This piece keeps the two splayed legs of a drone's landing gear from spreading.

The leg axes are 285.2 mm apart at its height. The legs are 20 mm tubes that lean inward by 10° toward the top. At each leg a split clamp grips it in a 16 mm round bore, and an M3 bolt passes through square to the plane of leg and tie, 124.1 mm from the centre of the aircraft. It must not touch the legs.

A landing on one side loads it with 120 N, in pull or push. It is out in the weather and gets hosed down. Keep it light; we need 1,000 a year.

A straight tie in 16 mm bores is a tube, so I saw it from drawn 6061-T6, cross-drill it and anodise it.

The load is small. With a 1 mm wall, a bolt presses on two walls: 120 N / (2 x 3 x 1) is 20 MPa. In push, the buckling load is over 10 kN between the bolts. So the thin wall is enough, and the bar weighs about 33 g.

The length is 260 mm. That leaves about 1 mm to the legs at the bar's upper edge, where they lean closest, and 5.9 mm from each bolt's centre to the bar's end. The holes are 3.2 mm, close on M3, so the tie has little slack before it starts to pull.

The model, in CadQuery:

```python
"""Crossbar."""

import math
import cadquery as cq

LEG_WALL = 1
LEG_SPLAY = 10.2
TRACK = 353
FOOT_D = 35
CROSSBAR_D, CROSSBAR_Z, CROSSBAR_GAP = 16, 206, 12.5
TEE_BOLT_X = 18.5


def sin(degrees):
    return math.sin(math.radians(degrees))


def cos(degrees):
    return math.cos(math.radians(degrees))


TEE_H = (CROSSBAR_Z - FOOT_D / 2) / cos(LEG_SPLAY)
TEE_X = TRACK / 2 - TEE_H * sin(LEG_SPLAY)
CROSSBAR_L = 2 * round(TEE_X - CROSSBAR_GAP)
CROSSBAR_HOLES = [(s * (TEE_X - TEE_BOLT_X), 0) for s in (1, -1)]

bar = (
    cq.Workplane("YZ")
    .circle(CROSSBAR_D / 2)
    .circle(CROSSBAR_D / 2 - LEG_WALL)
    .extrude(CROSSBAR_L / 2, both=True)
    .copyWorkplane(cq.Workplane("XY", origin=(0, 0, CROSSBAR_D)))
    .pushPoints(CROSSBAR_HOLES)
    .hole(3.2)
)

result = bar
```
